A flat slider, 3 mm thick, rides 1.2 mm above the handle of a toy claw, and this piece keeps it running straight in the handle's 3.5 mm wide slot; the handle is 3 mm thick, and nothing may show below it. Measured from the slider's pivot line, rearward positive, the slider offers two notches 3.3 mm wide, from -5.3 to -1.8 mm at its front edge and from 15 to 20.5 mm at its tail, and a 1 mm thick strap is later pulled tight under it from 14.9 to 17.4 mm. The slot leaves room from -8.5 to 22.8 mm. If one jaw touches first, a normal push leaves about 18 N sideways; the piece must go in by hand, without glue, and stay put while the claw is built. One per claw makes 20,000 a year.

Cut from 3 mm plywood and stood on edge, the piece is its own guide: 3 mm in a 3.5 mm slot. The laser cuts it as a U-shaped profile. It reaches 3.9 mm below the slider, so 2.7 mm runs in the slot and the foot ends 0.3 mm above the handle's underside.

The front prong hooks 1.8 mm over the slider's top. The rear prong then swings up and snaps into the tail notch, while the 2.2 mm high bar between them springs. The bar lies 1.7 mm below the slider, so the 1 mm strap passes between them. The strap also runs under the rear prong's lug and keeps it from dropping out.

Chamfers of 0.5 mm lead the prongs in and ease the foot's ends. The prongs measure 3.5 and 2.5 mm at the slider's underside, and 18 N bends them sideways to 18 x 2.55 / 9 = 5 MPa.

The model, in FreeCAD:

```python
"""Guide key. Stands on edge in the handle's slot. The front prong hooks over the slider, the rear one snaps into the tail notch, and the plunger's tie passes under it.

Drawn lying flat: x runs rearward from the slider's pivot line, y runs up from the slider's underside, and z is the key's thickness."""

import FreeCAD as App
import Part
from FreeCAD import Vector

PLY = 3
PLAY = 0.1  # end play of a pivot: its legs are pressed flat on the plies, whatever their thickness, and spring back so far
TIE_T = 1
SPACER_T = 1
BASE_Z = TIE_T  # the handle lies on its ties
BASE_TOP = BASE_Z + PLY
LINK_Z = BASE_TOP + PLAY  # cranks and inner links
JAW_Z = LINK_Z + PLY + PLAY
BOW_Z = JAW_Z + SPACER_T  # curved links
SLIDER_Z = BOW_Z - PLY  # links and plunger carry the slider, with its tie and its pins' legs clear of the handle
SLIDER_FRONT = -5.3
NECK_END = 18
TAIL_END = 20.5
FRONT_NOTCH_END, TAIL_NOTCH_END = -1.8, 15  # they end under the key's hook and under the plunger
KEY_SUNK = 0.3  # the key ends inside the handle's slot, clear of fingers and table
KEY_FOOT = BASE_Z + KEY_SUNK - SLIDER_Z
KEY_BAR, KEY_HEEL = 2.2, 1  # the bar that runs in the slot and springs as the key goes in
KEY_HOOK_END, KEY_SHOULDER_END = 0, 1.5  # the front prong's hook above the slider, and its shoulder below
KEY_ABOVE, KEY_BELOW = 0.15, 0.45  # play above and below the slider, for the sheet's thickness and the swing
KEY_LEAD = 0.5  # lead-in on both prongs and the bar's ends

bar_top, heel, hook = KEY_FOOT + KEY_BAR, TAIL_END + KEY_HEEL, PLY + KEY_ABOVE
points = [(SLIDER_FRONT, KEY_FOOT), (heel, KEY_FOOT), (heel, -KEY_BELOW), (TAIL_END, -KEY_BELOW), (TAIL_END, PLY),
          (TAIL_NOTCH_END, PLY), (TAIL_NOTCH_END, 0), (NECK_END, 0), (NECK_END, bar_top),
          (KEY_SHOULDER_END, bar_top), (KEY_SHOULDER_END, -KEY_BELOW), (FRONT_NOTCH_END, -KEY_BELOW), (FRONT_NOTCH_END, hook),
          (KEY_HOOK_END, hook), (KEY_HOOK_END, 2 * PLY), (SLIDER_FRONT, 2 * PLY)]
outline = Part.makePolygon([Vector(x, y, 0) for x, y in points + points[:1]])
key = Part.Face(outline).extrude(Vector(0, 0, PLY))

corners = [(KEY_HOOK_END, hook), (TAIL_NOTCH_END, PLY), (SLIDER_FRONT, KEY_FOOT), (heel, KEY_FOOT)]
edges = [e for e in key.Edges
         if any((e.CenterOfMass - Vector(x, y, PLY / 2)).Length < 0.001 for x, y in corners)]
key = key.makeChamfer(KEY_LEAD, edges)

result = key
Part.show(result)
```
